- Fixed, decorative left hind leg of a toy chameleon that drives on wheels. It should show a thigh and two toes.
- Datum: centre of the hip opening, on the outer face of the body's flat hip pad. The pad has a radius of 12 mm and should be hidden.
- The opening goes through a 1.7 mm wall. It is 7.8 mm high, 9.1 mm wide at mid-height and 8.7 mm at its top and bottom. The body's two shells part at mid-height, so the leg can be laid in before the upper shell closes.
- The floor is 31 mm below the datum; the leg must not touch it.
- Room: 15 mm outward, and 8 mm inside the wall. The front leg begins 46 mm ahead.
- A child may tug a toe outward with 20 N.
- Dry indoor use; 150,000 a year.

The body opens right at the hip, so the leg can hold itself with no screw. I give it a T-shaped stem, 8.4 mm wide where it passes the wall, with an 11 mm flange inside. The grooves are 1.9 mm wide for the 1.7 mm wall.

A 20 N tug at the toe, 22 mm below the stem's middle, tips the leg about the stem's top edge. The flange's two lips then take about 20 × 26 / 5 = 100 N, mostly near their lower ends. For stem walls of 1.2 mm that would come close to what ABS stands.

The end of the rear toe also lies 24 mm behind the stem. A tug there twists the leg with 20 × 24 = 480 N mm too, and puts about 80 N on the rear lip alone. At the lip's lower end that is about 21 N per mm, 0.7 mm out from the neck. In a flange 1.5 mm thick this would give 21 × 0.7 × 6 / 1.5² = 39 MPa, about where ABS yields. So the flange is 2.5 mm thick, which brings this down to 14 MPa.

The 80 N also pulls on the stem's rear wall. Beside a core 6 mm wide, that wall would be 1.2 mm thick, with the pull 1.3 mm off its middle. Spread over its 7.6 mm of height, this would give 80 × 1.3 × 6 / (7.6 × 1.2²) = 57 MPa of bending and 9 MPa of pull, more than ABS stands. So the core is only 4 mm wide, for side walls of 2.2 mm. The pull is then 1.8 mm off the wall's middle, and gives 80 × 1.8 × 6 / (7.6 × 2.2²) = 23 MPa of bending and 5 MPa of pull. The tug is still to be tested, at the end of the rear toe.

The leg is an injection-moulded shell with 1.7 mm walls, open toward the body. The thigh stands 9.4 mm out and the toes 8.2 mm, with edges rounded to 4.4 mm. The lowest toe stays 1.8 mm off the floor. The stem is cored out, which lessens the sink mark that its thick root leaves on the thigh but doesn't rule it out: the walls beside the core are still 3.7 mm thick at the root, against the thigh's 1.7 mm. The thigh's outside needs a matt texture to make the mark less plain. The stem's grooves need two side cores.

CAD program (build123d, mm):

```python
"""Rear leg left. X points forward, Y up and Z to the toy's right. The floor is at Y = 0; the brief's datum lies at (-84, 31, -39.5)."""

from math import acos, atan2, copysign, cos, degrees, dist, radians, sin, tan
from build123d import *

WALL = 1.7
DRAFT = 1.0
CORNER, ROOT = 0.8, 0.5  # inside radii between walls, and at the roots of ribs and bosses
SEAM_Z = 31
HIPS, HIP_Y = {"front": (-27, 9), "rear": (-84, 12)}, 39.5  # X and radius of the pads
STEM_W, STEM_FLANGE, STEM_H = 8.4, 11, 7.6
THIGHS = {"front": [(-22, 29.5, 16), (-9, 10.5, 7.5)], "rear": [(-85, 29, 16.5), (-88, 12, 9)]}
TOES = {"front": [[(-3.5, 11.2, 6.3), (8.5, 9, 6.3)], [(-17, 11, 5.5), (-29.5, 7, 5.5)]],
        "rear": [[(-81, 11, 5.7), (-69.5, 7.5, 5.7)], [(-95, 11.5, 6.3), (-108, 9, 6.3)]]}
THIGH_H, TOE_H = 9.4, 8.2


def polar(start, reach, angle):
    return start[0] + reach * cos(radians(angle)), start[1] + reach * sin(radians(angle))


def bearing(start, end):
    return degrees(atan2(end[1] - start[1], end[0] - start[0]))


Z = Vector(0, 0, 1)
CUT = Mode.SUBTRACT


def brick(x0, x1, y0, y1, z0, z1, draft=0.0):
    """A block of these sizes at z0 that narrows toward z1 by the draft."""
    if not draft:
        return Solid.make_box(abs(x1 - x0), abs(y1 - y0), abs(z1 - z0), Plane((min(x0, x1), min(y0, y1), min(z0, z1))))
    (x0, x1), (y0, y1) = sorted((x0, x1)), sorted((y0, y1))
    rims = [[(x0 + e, y0 + e, z), (x1 - e, y0 + e, z), (x1 - e, y1 - e, z), (x0 + e, y1 - e, z)] for z, e in ((z0, 0), (z1, abs(z1 - z0) * tan(radians(draft))))]
    return Solid.make_loft([Wire.make_polygon(rim) for rim in rims], ruled=True)


def belt(circles, grow=0.0, z=0.0):
    """The outline of a belt drawn round circles (x, y, radius)."""
    circles = [(x, y, r + grow) for x, y, r in circles]
    outermost = [max(circles, key=lambda c: c[0] * cos(radians(a)) + c[1] * sin(radians(a)) + c[2]) for a in range(360)]
    ring = [c for c, before in zip(outermost, outermost[-1:] + outermost) if c is not before]
    if not ring:
        return Wire.make_circle(outermost[0][2], Plane((*outermost[0][:2], z)))
    pairs = list(zip(ring, ring[1:] + ring[:1]))
    normals = [bearing(a, b) - degrees(acos((a[2] - b[2]) / dist(a[:2], b[:2]))) for a, b in pairs]
    on = lambda c, angle: Vector(*polar(c, c[2], angle), z)
    edges = []
    for (a, b), arrive, leave in zip(pairs, normals[-1:] + normals, normals):
        edges += [Edge.make_three_point_arc(on(a, arrive), on(a, arrive + (leave - arrive) % 360 / 2), on(a, leave)), Edge.make_line(on(a, leave), on(b, leave))]
    return Wire(edges)


def tray(circles, z0, z1, grow=0.0, draft=DRAFT):
    """The solid within a belt, which narrows from z0 to z1 by the draft."""
    if not draft:
        return Solid.extrude(Face(belt(circles, grow, z0)), Z * (z1 - z0))
    return Solid.make_loft([belt(circles, grow, z0), belt(circles, grow - abs(z1 - z0) * tan(radians(draft)), z1)], ruled=True)


def corners(x0, x1, y0, y1, radius):
    return [(x, y, radius) for x in (x0 + radius, x1 - radius) for y in (y0 + radius, y1 - radius)]


def joined(first, *others):
    return first.fuse(*others)


def rounded(solid, radius, end=-1):
    """A room or block with the edge round its top (-1) or its bottom (0) rounded."""
    return solid.fillet(radius, solid.edges().group_by(Axis.Z)[end])


def footed(boss, z, radius=ROOT):
    """A rib or boss that stands on a floor at that level, with its root rounded."""
    floor = brick(-200, 200, -200, 200, z, z + copysign(20, z - boss.center().Z))
    with BuildPart() as stand:
        add(floor)
        add(boss)
        fillet(stand.edges(Select.NEW), radius)
        add(floor, mode=CUT)
    return stand.part


def pillow(circles, height, wall):
    """A thigh or toe with a rounded edge, or the room in it."""
    with BuildPart() as lump:
        add(tray(circles, -wall, height - wall, -wall, 2))
        fillet(lump.edges().group_by(Axis.Z)[-1], 4.4 - wall)
    return Pos(0, 0, HIP_Y + 0.1) * lump.part


def leg_form(which, wall=0.0):
    return joined(pillow(THIGHS[which], THIGH_H, wall), *(pillow(toe, TOE_H, wall) for toe in TOES[which]))


def stem_grooves(which, reach=STEM_H):
    x = HIPS[which][0]
    return [brick(x + s * STEM_W / 2, x + s * (STEM_FLANGE / 2 + 0.5), SEAM_Z - STEM_H / 2 - 0.5, SEAM_Z + reach, HIP_Y - WALL - 0.1, HIP_Y + 0.1) for s in (1, -1)]


which = "rear"
side = 1

x, foot, roof = HIPS[which][0], HIP_Y - WALL - 2.6, HIP_Y + 0.1 + THIGH_H - WALL  # the flange is 2.5 mm thick, for a tug at the rear toe's end
with BuildPart() as limb:
    add(leg_form(which))
    add(leg_form(which, WALL), mode=CUT)
    add(footed(brick(x - STEM_FLANGE / 2, x + STEM_FLANGE / 2, SEAM_Z - STEM_H / 2, SEAM_Z + STEM_H / 2, foot, roof + 0.2, -0.5), roof, CORNER))
    add(rounded(tray(corners(x - 2, x + 2, SEAM_Z - 2.5, SEAM_Z + 2.5, 1.2), foot, roof - 0.4, draft=0.6), CORNER), mode=CUT)  # leaves side walls of 2.2 mm at the neck
    add(stem_grooves(which), mode=CUT)
    if side > 0:
        mirror(about=Plane.XY, mode=Mode.REPLACE)

result = limb.part
```
